- Stiffens the left wall of a steel cabinet from inside, where a loaded tray hangs on the outside.
- Datum: inner face of the 0.91 mm wall, middle of its depth, z = 0 at the lower pair of tray screws.
- Two M6 screws come through the wall at y = ±135 mm. Their weld nuts, with 18.5 mm flanges, sit on this part. Another pair of screws, 50 mm higher, enters nuts on a different welded part.
- The tray's lower edge presses on the wall about 11 mm below the screws, over a length of 350 mm, with up to 380 N in all.
- Front post and rear flange of the wall: inner faces at y = ±214.1 mm.
- The cabinet's back wall ends 16.6 mm in from the wall's inner face.
- It is fitted before the cabinet is closed and coated with it. 1,500 a year.

A 0.91 mm wall would dish under the tray's heel, so the part has to spread 380 N towards the front and rear edges of the wall, which are folded and stiff. It therefore runs almost the full depth, 425 mm, and stops 1.6 mm short of the folds at each end.

The section is a channel of the same 0.91 mm DC01 sheet. Its web is 34 mm high and lies flat on the wall, which leaves room for the nut flanges and puts the line of the heel on flat metal. The web is also the lap for the spot welds. The two legs stand 15 mm into the cabinet and give the stiffness; longer ones would soon meet the back wall, which is 1.6 mm away.

Two bends and two 7.5 mm holes suit laser and press brake. The holes give M6 screws 1.5 mm of play, because four screws have to find nuts on two different welded parts.

The part in CadQuery (millimetres):

```python
"""Tray brace. A channel inside the left wall that takes the tray's heel and its lower screws."""

import cadquery as cq

SHEET = 0.91
BEND_R = 1
RELIEF = 2.5  # a fold stops this far short of an open corner
LAP = 15
DEPTH = 430
FACE_Y = DEPTH / 2
BRACE_W = 34
LOW_SPAN = 270
TRAY_HOLE = 7.5

length = 2 * (FACE_Y - RELIEF)

# The space between the flanges, open towards +X
channel = (
    cq.Workplane("XY")
    .box(LAP, length, BRACE_W - 2 * SHEET, centered=(False, True, True))
    .edges("|Y and <X")
    .fillet(BEND_R)
    .translate((SHEET, 0, 0))
)

holes = (
    cq.Workplane("YZ")
    .rarray(LOW_SPAN, 1, 2, 1)
    .circle(TRAY_HOLE / 2)
    .extrude(LAP, both=True)
)

brace = (
    cq.Workplane("XY")
    .box(LAP, length, BRACE_W, centered=(False, True, True))
    .edges("|Y and <X")
    .fillet(BEND_R + SHEET)
    .cut(channel)
    .cut(holes)
)

result = brace
```
